- Tells two roller microswitches where a valve's stem is. Datum: the top of the M8 locknut on that stem; this part sits on it and rises with it by 14 mm.
- Stem: M8 thread reaching 20.7 mm above the nut. A 4 mm hexagon socket in its tip must stay reachable.
- Rollers are 4.8 mm across. Free, their centres lie 10.8 mm from the stem's axis.
- Stem down: push one roller out to 12.45 mm, at 12.0 mm above the datum.
- Stem up: push the other out to 12.45 mm, at 16.0 mm above the datum.
- Between the ends neither roller may be pressed.
- A fixed bracket leaves an opening 23 mm across.
- Must be held with a spanner while it is locked. Indoor air, a million strokes.
- 1,500 a year.

Both rollers are pressed from one raised band, each on its own side, so a plain turned shape is enough and its angle on the stem doesn't matter. It is 6061 aluminium, turned and tapped M8 in one chucking, then anodised against roller wear.

The hub is 16.5 mm across. A free roller reaches in to 8.4 mm from the axis, so the 8.25 mm radius just clears it. From 9.5 mm up, a ramp 4 mm long rises to 21 mm diameter, followed by a 1 mm land and an equal ramp down. At each end of travel a roller rests part way up its ramp, so sliding the switch toward or away from the cam sets the height at which it clicks.

The band passes the bracket with 1 mm a side. At 18.5 mm long, the cam leaves the stem's tip 2.2 mm proud for the key. Two flats, 13 mm apart and 6 mm high, take the spanner.

CAD program (FreeCAD, mm):

```python
"""Cam."""

import FreeCAD as App
import Part
from FreeCAD import Vector

THREAD = 8
NUT_FLATS = 13
CAM_D, CAM_END_D, CAM_HUB, CAM_RAMP, CAM_LAND, CAM_FLATS_L = 21, 16.5, 9.5, 4, 1, 6
CAM_H = CAM_HUB + 2 * CAM_RAMP + CAM_LAND
CAM_OUTSIDE = [(CAM_END_D, 0), (CAM_END_D, CAM_HUB), (CAM_D, CAM_HUB + CAM_RAMP), (CAM_D, CAM_H - CAM_RAMP), (CAM_END_D, CAM_H)]


def half(*outline):
    """The half section of a round piece, from (diameter, height) corners."""
    points = [Vector(d / 2, 0, z) for d, z in outline]
    return Part.Face(Part.makePolygon(points + points[:1]))


cam = half((0, 0), *CAM_OUTSIDE, (0, CAM_H)).revolve(Vector(0, 0, 0), Vector(0, 0, 1), 360)
for y in (NUT_FLATS / 2, -NUT_FLATS / 2 - CAM_D):
    cam = cam.cut(Part.makeBox(2 * CAM_D, CAM_D, CAM_FLATS_L, Vector(-CAM_D, y, 0)))
cam = cam.cut(Part.makeCylinder(THREAD / 2, CAM_H))

result = cam
Part.show(result)
```
